A strap buckle is tightened by a lever with two steel side plates. This part joins them at the hand end and carries the grip.
- Plates: 2.5 mm thick, inner faces 92 mm apart, each with a 6.2 mm hole. The hole's centre is 9.25 mm from the plate's rounded end.
- Grip: a plastic sleeve, 16 mm outside and 91.7 mm long. Its bore will be made to suit this part.
- Load: 500 N from the hand, at worst at mid-length.
- The joint must hold the plates both together and apart, and is never undone.
- The buckle may be 115 mm wide at most.
- Rain and road salt. We need 200,000 a year.

At worst the hand bends the rod with 500 × 92 / 4 = 11.5 N m. An 8 mm rod sees 229 MPa; one of 6 mm, the size of the holes, would see 540 MPa, too much for a steel soft enough to rivet. So the rod is 8 mm between the plates and 6 mm through them.

The step gives a shoulder at each end, and the shoulders set the plates 92 mm apart. The tails are closed outside into heads 8.5 mm across and 2.5 mm high, with rounded rims that do not catch a glove. Over the heads the rod is 102 mm long, inside the 115 mm allowed.

C10C suits both the cold heading of the shoulders and the riveting at assembly. It is plated yellow zinc before it is riveted.

The model, in OpenSCAD:

```openscad
// Grip rod.

$fn = 96;

T = 2.5;
GRIP_X = 46;
ROD_D = 8;
RIVET_D = 8.5;
RIVET_H = 2.5;
TAIL_D = 6;
shoulder = GRIP_X;
eps = 0.01;

module rod() {
    cylinder(h = 2 * shoulder, d = ROD_D, center = true);
}

// The tails run slightly into the rivets.
module tails() {
    cylinder(h = 2 * (shoulder + T + eps), d = TAIL_D, center = true);
}

// Rivet head on z = 0, with its outer end rounded.
module rivet() {
    r = RIVET_D / 2;
    fillet = RIVET_H / 2;

    rotate_extrude()
        hull() {
            square([r - fillet, RIVET_H]);
            square([r, RIVET_H - fillet]);
            translate([r - fillet, RIVET_H - fillet])
                circle(r = fillet);
        }
}

module rivets() {
    for (side = [0, 1])
        mirror([0, 0, side])
            translate([0, 0, shoulder + T])
                rivet();
}

union() {
    rod();
    tails();
    rivets();
}
```
